- Closes a servo motor's rear and carries bearing, encoder and connectors. Datum: housing joint on the axis; +Z forward, Y up.
- Housing: 92 bore, 6 deep; M4 threads (±45, ±28.5); 4 mm dowel (45.3, −21).
- Bearing: 35 × 11, Z 2.5 to 13.5, sliding on a 200 N spring; 190 N radial.
- Winding board: 46 bore, Z 7.4 to 9. Its socket, 6.5 × 22.5 at X 35.6, reaches Z −4.6.
- Encoder: 65 across, Z −6 to −28; M3 on a 57 circle at 90°, 210°, 330°.
- Cover: joint at Z −31.5, 89.97 spigot, 5 long; M4 at (±28.5, ±44.5).
- Two connector feet, 25 square, at X ±18, Z −12.5, Y 49.3; M3 at 19.8 pitch; 13.5 mm lead bushes.
- Earth lug, M4.
- Room: 100 square; M8 screws pass the corners at radius 57.5.
- IP64; one tool slide; 5,000 a year.

Everything behind the stator hangs on this piece, so I use an A380 die casting and machine only the seats, joints and holes.

A 4 mm wall separates the winding from an 87 mm chamber for encoder and leads. A 43 mm hub stands 14 mm forward through the board's bore and holds the bearing in a 35.02 mm seat, loose enough to slide. The socket's window is at least 0.8 mm larger all round.

Three lugs rise from the wall and are bored together, which centres the encoder. A separate boss gives the earth screw its own thread.

The top is milled flat at 49.3 mm for the connector feet. One slide cores both 13.5 mm lead ways and starts the outer screw holes. Four pockets in the side faces bring the seats of the housing screws to 7 mm from the joint, so short M4 × 20 screws do. The corner channels leave the M8 screws their way.

CAD program (build123d, mm):

```python
"""Rear shield."""

import math
from functools import cache
from build123d import *

SIDE = 100
HALF = SIDE / 2
FLAT = 33  # half the width of each flat, between the corner channels
FACET = 5.5
EDGE_R = 1.5
REAR_LEN = 31.5
LEAD_IN = 0.5
STOCK = 0.5
DRAFT, PIN_DRAFT, CORE_DRAFT = 0.8, 2, 3
CAST_R, SOFT_R = 1.2, 0.8
SLIDE_FOOT = 15  # the length of the slide's pins outside the casting
SCREW_OUT, SCREW_ACROSS = 45, 28.5
SIDE_SCREWS = [(i * SCREW_OUT, j * SCREW_ACROSS) for i, j in ((1, 1), (-1, 1), (-1, -1), (1, -1))]
M4_CLEAR = 4.5
TAP_DRILL = {3: 2.5, 4: 3.3, 5: 4.2, 6: 5}
CORING_OUT, CORING_ACROSS, CORING_D = 45.3, 21, 3.6  # cored holes that keep the walls even
DOWEL_XY, DOWEL_D, DOWEL_LEN, DOWEL_IN = (CORING_OUT, -CORING_ACROSS), 4, 10, 6
DOWEL_SLIP = DOWEL_D + 0.1
DOWEL_SOCKET = DOWEL_LEN - DOWEL_IN + 0.5
REGISTER_D, COVER_REGISTER_D, REGISTER_PLAY, REGISTER_LEN, REGISTER_WALL = 92, 90, 0.03, 5, 3.5
GROOVE_W = 2
GROOVE_DEPTH = 1.15
GROOVE_FROM = 1.5
REAR_BEARING = (15, 35, 11)
SEAT_SLIDE = 0.02
POCKET_FROM, POCKET_OUT, POCKET_ACROSS, POCKET_R = 7, 40.5, 22.5, 4.5
PAD = 49.3  # height of the milled connector face over the axis
REAR_WALL, CHAMBER_D, CHAMBER_DRAFT = 3.5, 87.2, 1.8
REAR_HUB_D, REAR_HUB_LEN, SHAFT_HOLE_D = 43, 14, 26
LUG_R, LUG_W, LUG_H = (23.5, 37), 9, 9  # encoder lugs
WINDOW_PLAY = 0.8  # round the stator socket
CEILING_RIB, CEILING_RIB_W = 38.5, 6.5  # under the inner connector screws
EARTH_R = 38
EARTH_ANGLE = 28
EARTH_BOSS_D = 9
EARTH_H = 7
COVER_SCREWS = [(j * SCREW_ACROSS, i * 44.5) for i, j in ((1, 1), (-1, 1), (-1, -1), (1, -1))]
COVER_THREAD = 5.1
COVER_DRILL = 6.2
SOCKET_X = 35.6
SOCKET_W = 6.5
SOCKET_LEN = 22.5
ENCODER_D = 65
ENCODER_PCD = 57
ENCODER_SEAT = 6
ENCODER_ANGLES = (90, 210, 330)
CONNECTOR_BACK, CONNECTOR_Y = 12.5, 18
FOOT_PITCH = 19.8
FOOT_SCREWS = [(i * FOOT_PITCH / 2, j * FOOT_PITCH / 2) for i in (-1, 1) for j in (-1, 1)]
FOOT_THREAD, FOOT_DRILL, WAY_DEPTH = 6.8, 8.3, 15
WAY_D = 13.5
BUSH_COLLAR_D = 15
BUSH_COLLAR = 1.5


def polar(r, angle):
    return r * math.cos(math.radians(angle)), r * math.sin(math.radians(angle))


def slope(angle):
    return math.tan(math.radians(angle))


def half_section(points):
    """A face through (radius, z) points, to be revolved about Z; a third number rounds that corner."""
    with BuildSketch(Plane.XZ) as section:
        with BuildLine():
            Polyline(*[p[:2] for p in points], close=True)
        make_face()
        for r, z, radius in (p for p in points if len(p) > 2):
            fillet(section.vertices().sort_by_distance((r, z, 0))[0], radius)
    return section.sketch


def cored_section(bore, outside, mouth, floor, draft=CORE_DRAFT):
    """A drafted ring pocket with a rounded floor; bore and outside hold at its mouth."""
    lean = abs(floor - mouth) * slope(draft)
    return half_section([(bore / 2, mouth), (outside / 2, mouth), (outside / 2 - lean, floor, CAST_R), (bore / 2 + lean, floor, CAST_R)])


def core_pin(d, mouth, tip, blind=True):
    """A drafted pin of the die, d across at its root."""
    r = d / 2 - abs(tip - mouth) * slope(PIN_DRAFT)
    return revolved(half_section([(0, mouth), (d / 2, mouth), (r, tip, 0.6) if blind else (r, tip), (0, tip)]))


def tapped_section(size, face, way, thread, drill, point=140):
    """A blind tapped hole from the face at z, running along way (1 or -1)."""
    core = TAP_DRILL[size] / 2
    steps = [(0, 0), (size / 2, 0), (size / 2, thread), (core, thread), (core, drill), (0, drill + core * slope(90 - point / 2))]
    return half_section([(r, face + way * depth) for r, depth in steps])


def revolved(section):
    with BuildPart() as solid:
        revolve(section, axis=Axis.Z)
    return solid.part


def body_outline(z=0.0, inset=0.0):
    """The section of the body: four flats and four corner channels."""
    half, flat = HALF - inset, FLAT - inset
    quarter = [(half, flat), (flat + FACET, flat), (flat, flat + FACET), (flat, half)]
    with BuildSketch(Plane.XY.offset(z)) as outline:
        Polygon(*[Vector(p).rotate(Axis.Z, a) for a in (0, 90, 180, 270) for p in quarter], align=None)
        fillet([v for v in outline.vertices() if max(abs(v.X), abs(v.Y)) > half - 0.01], EDGE_R)
        fillet([v for v in outline.vertices() if max(abs(v.X), abs(v.Y)) < flat + FACET + 0.01], CAST_R)
    return outline.sketch


def screw_pocket(z, x, y, grow=0.0):
    """The section of the rear screw pocket round the screw at x, y."""
    size = 20
    with BuildSketch(Plane.XY.offset(z)) as pocket:
        with Locations((math.copysign(POCKET_OUT + size / 2, x), math.copysign(POCKET_ACROSS + size / 2, y))):
            RectangleRounded(size + 2 * grow, size + 2 * grow, POCKET_R + grow)
    return pocket.sketch


def pocket_lips(casting, length):
    """The long edges where the rear screw pockets break out of the body."""
    long = [e for e in casting.edges() if length - 0.1 < e.bounding_box().size.Z < length + 1]
    on_flat = [e for e in long if abs(e.center().X) > HALF - 1 and abs(e.center().Y) < POCKET_ACROSS + 0.1]
    in_channel = [e for e in long if POCKET_OUT - 1 < abs(e.center().X) < POCKET_OUT + 0.1 and abs(e.center().Y) > FLAT - 1]
    return on_flat + in_channel


def register_cut(d, face, way, reach=75):
    """What the lathe takes off a joint face and its register with the O-ring groove; way points into the mating bore."""
    r, end = (d - REGISTER_PLAY) / 2, REGISTER_LEN
    root, inside = d / 2 - GROOVE_DEPTH, d / 2 - REGISTER_WALL - 2
    steps = [(reach, 0), (r, 0), (r, GROOVE_FROM), (root, GROOVE_FROM), (root, GROOVE_FROM + GROOVE_W), (r, GROOVE_FROM + GROOVE_W),
             (r, end - LEAD_IN), (r - LEAD_IN, end), (inside, end), (inside, end + 2), (reach, end + 2)]
    return half_section([(radius, face + way * z) for radius, z in steps])


def register_stock(d, face, way):
    """The register as cast, still full inside, on the raw joint face."""
    outer, root = d / 2 + STOCK, face + way * STOCK
    end, foot = root + way * REGISTER_LEN, outer + REGISTER_LEN * slope(CORE_DRAFT)
    return half_section([(0, face), (foot + 1, face), (foot + 1, root), (foot, root, 0.6), (outer, end), (0, end)])


def all_round(x, y):
    return [(i * x, j * y) for i in (-1, 1) for j in (-1, 1)]


def blind_hole(d, face, way, depth, *below):
    """A flat-bottomed hole with its lead-in; below are further (radius, depth) steps."""
    steps = [(0, 0), (d / 2 + 0.3, 0), (d / 2, 0.3), (d / 2, depth), *below]
    return revolved(half_section([(r, face + way * z) for r, z in (*steps, (0, steps[-1][1]))]))


def dowel_socket(face, way):
    return blind_hole(DOWEL_SLIP, face, way, DOWEL_SOCKET)


@cache
def chamber_core():
    """The room for the encoder and the leads, behind the bearing wall."""
    back = -REAR_LEN - STOCK
    with BuildPart() as core:
        with BuildSketch(Plane.XY.offset(-REAR_WALL)):
            Circle(CHAMBER_D / 2)
        extrude(amount=back + REAR_WALL, taper=-CHAMBER_DRAFT)
        fillet(core.faces().sort_by(Axis.Z)[-1].edges(), CAST_R)
        with BuildSketch(Plane.XY.offset(-REAR_WALL)):
            with Locations(*[Rot(Z=a) * Pos(sum(LUG_R) / 2, 0) for a in ENCODER_ANGLES]):
                RectangleRounded(LUG_R[1] - LUG_R[0], LUG_W, 2.5)
        extrude(amount=REAR_WALL - LUG_H, taper=CORE_DRAFT + 2, mode=Mode.SUBTRACT)
        fillet([e for w in core.faces().sort_by(Axis.Z)[-1].inner_wires() for e in w.edges()], 0.8)
        with BuildSketch(Plane.XY.offset(-REAR_WALL)):
            with Locations(polar(EARTH_R, EARTH_ANGLE)):
                Circle(EARTH_BOSS_D / 2)
        extrude(amount=REAR_WALL - EARTH_H, taper=CORE_DRAFT + 2, mode=Mode.SUBTRACT)
        with BuildSketch(Plane.XY.offset(-REAR_WALL)):
            with Locations(*[(way * (CONNECTOR_Y - FOOT_PITCH / 2), CEILING_RIB + 6) for way in (-1, 1)]):
                RectangleRounded(CEILING_RIB_W, 12, 3)
        extrude(amount=back + REAR_WALL, taper=CHAMBER_DRAFT, mode=Mode.SUBTRACT)
    return core.part


def socket_outline(z, grow=0.0):
    with BuildSketch(Plane.XY.offset(z)) as outline:
        with Locations((SOCKET_X, 0)):
            RectangleRounded(SOCKET_W + 2 * grow, SOCKET_LEN + 2 * grow, 1 + grow)
    return outline.sketch


def pad_plane(y):
    """On the connector face of the rear shield, at the swivel on that side."""
    return Plane(origin=(y, PAD, -CONNECTOR_BACK), x_dir=(0, 0, 1), z_dir=(0, 1, 0))


@cache
def way_cores():
    """The pins of the die's slide: they core the ways for the leads, and a lead for each outer connector screw."""
    grow = 2 * SLIDE_FOOT * slope(PIN_DRAFT)
    with BuildPart() as cores:
        for way in (-1, 1):
            with Locations(pad_plane(way * CONNECTOR_Y)):
                add(core_pin(WAY_D - 0.5 + grow, SLIDE_FOOT, -WAY_DEPTH, blind=False))
                with Locations(*[(x, y) for x, y in FOOT_SCREWS if y * way > 0]):
                    add(core_pin(TAP_DRILL[3] + grow, SLIDE_FOOT, -FOOT_THREAD))
    return cores.part


@cache
def rear_casting():
    """As the die's two halves form it, before the slide's pins are taken out of it."""
    back, tall, bore = -REAR_LEN - STOCK, REAR_HUB_LEN + STOCK, REAR_BEARING[1] / 2
    with BuildPart() as casting:
        extrude(body_outline(STOCK), amount=back - STOCK, taper=DRAFT)
        for x, y in SIDE_SCREWS:
            extrude(screw_pocket(-POCKET_FROM, x, y), amount=back + POCKET_FROM, taper=-1, mode=Mode.SUBTRACT)
        fillet(pocket_lips(casting, REAR_LEN - POCKET_FROM), SOFT_R)
        # Register and bearing hub
        revolve(register_stock(REGISTER_D, 0, 1), axis=Axis.Z)
        revolve(half_section([(0, 0), (REAR_HUB_D / 2 + tall * slope(PIN_DRAFT), 0), (REAR_HUB_D / 2, tall), (0, tall)]), axis=Axis.Z)
        revolve(cored_section(REAR_HUB_D, REGISTER_D - 2 * REGISTER_WALL + 0.6, tall, STOCK, PIN_DRAFT), axis=Axis.Z, mode=Mode.SUBTRACT)
        revolve(half_section([(0, tall), (bore - 0.25, tall), (bore - 0.85, STOCK, 0.6), (SHAFT_HOLE_D / 2, STOCK), (SHAFT_HOLE_D / 2 + 0.4, -REAR_WALL), (0, -REAR_WALL)]),
                axis=Axis.Z, mode=Mode.SUBTRACT)
        # Chamber, window and cored holes
        add(chamber_core(), mode=Mode.SUBTRACT)
        extrude(socket_outline(STOCK, WINDOW_PLAY), amount=-REAR_WALL - STOCK, taper=-CORE_DRAFT - 2, mode=Mode.SUBTRACT)
        for spots, d, mouth, tip in ((all_round(CORING_ACROSS, CORING_OUT), CORING_D, back, back + 9), (COVER_SCREWS, 2.9, back, COVER_DRILL - REAR_LEN - 0.2),
                                     ([(way * (CORING_ACROSS + 1), CORING_OUT) for way in (-1, 1)], CORING_D, STOCK, -4),
                                     ([(way * 25, -44.5) for way in (-1, 1)], 6, STOCK, -20), (all_round(CORING_OUT, CORING_ACROSS), CORING_D, STOCK, -5)):
            with Locations(*spots):
                add(core_pin(d, mouth, tip), mode=Mode.SUBTRACT)
    return casting.part


bore, mouth = (REAR_BEARING[1] + SEAT_SLIDE) / 2, COVER_REGISTER_D / 2
with BuildPart() as shield:
    add(rear_casting())
    add(way_cores(), mode=Mode.SUBTRACT)
    revolve(register_cut(REGISTER_D, 0, 1), axis=Axis.Z, mode=Mode.SUBTRACT)
    # Sliding bearing seat, encoder seat and the cover's register
    revolve(half_section([(0, 0), (bore, 0), (bore, REAR_HUB_LEN - LEAD_IN), (bore + LEAD_IN, REAR_HUB_LEN), (25, REAR_HUB_LEN), (25, 16), (0, 16)]), axis=Axis.Z, mode=Mode.SUBTRACT)
    seat = ENCODER_D / 2 + SEAT_SLIDE / 2
    revolve(half_section([(0, -ENCODER_SEAT), (seat, -ENCODER_SEAT), (seat, LEAD_IN - LUG_H), (seat + 2 * LEAD_IN, -LUG_H - LEAD_IN), (0, -LUG_H - LEAD_IN)]), axis=Axis.Z, mode=Mode.SUBTRACT)
    floor = REGISTER_LEN + LEAD_IN - REAR_LEN
    revolve(half_section([(0, floor), (mouth, floor), (mouth, 1 - REAR_LEN), (mouth + LEAD_IN, -REAR_LEN), (75, -REAR_LEN), (75, -REAR_LEN - 2), (0, -REAR_LEN - 2)]), axis=Axis.Z, mode=Mode.SUBTRACT)
    with Locations(*SIDE_SCREWS):
        Hole(M4_CLEAR / 2)
    with Locations(*COVER_SCREWS):
        add(revolved(tapped_section(4, -REAR_LEN, 1, COVER_THREAD, COVER_DRILL, point=180)), mode=Mode.SUBTRACT)
    with Locations(DOWEL_XY):
        add(dowel_socket(0, -1), mode=Mode.SUBTRACT)
    for spots, d in (([polar(ENCODER_PCD / 2, a) for a in ENCODER_ANGLES], 3), ([polar(EARTH_R, EARTH_ANGLE)], 4)):
        with Locations(*spots):
            Cylinder(d / 2, 2 * LUG_H, mode=Mode.SUBTRACT)
    # Connector face, with a way for the lead bush and four tapped holes on each side
    with Locations((0, PAD, 0)):
        Box(SIDE, 2, SIDE, align=(Align.CENTER, Align.MIN, Align.CENTER), mode=Mode.SUBTRACT)
    for y in (-CONNECTOR_Y, CONNECTOR_Y):
        with Locations(pad_plane(y)):
            for d, depth in ((WAY_D, WAY_DEPTH), (BUSH_COLLAR_D, BUSH_COLLAR)):
                Cylinder(d / 2, depth, align=(Align.CENTER, Align.CENTER, Align.MAX), mode=Mode.SUBTRACT)
            with Locations(*FOOT_SCREWS):
                add(revolved(tapped_section(3, 0, -1, FOOT_THREAD, FOOT_DRILL)), mode=Mode.SUBTRACT)

result = shield.part
```
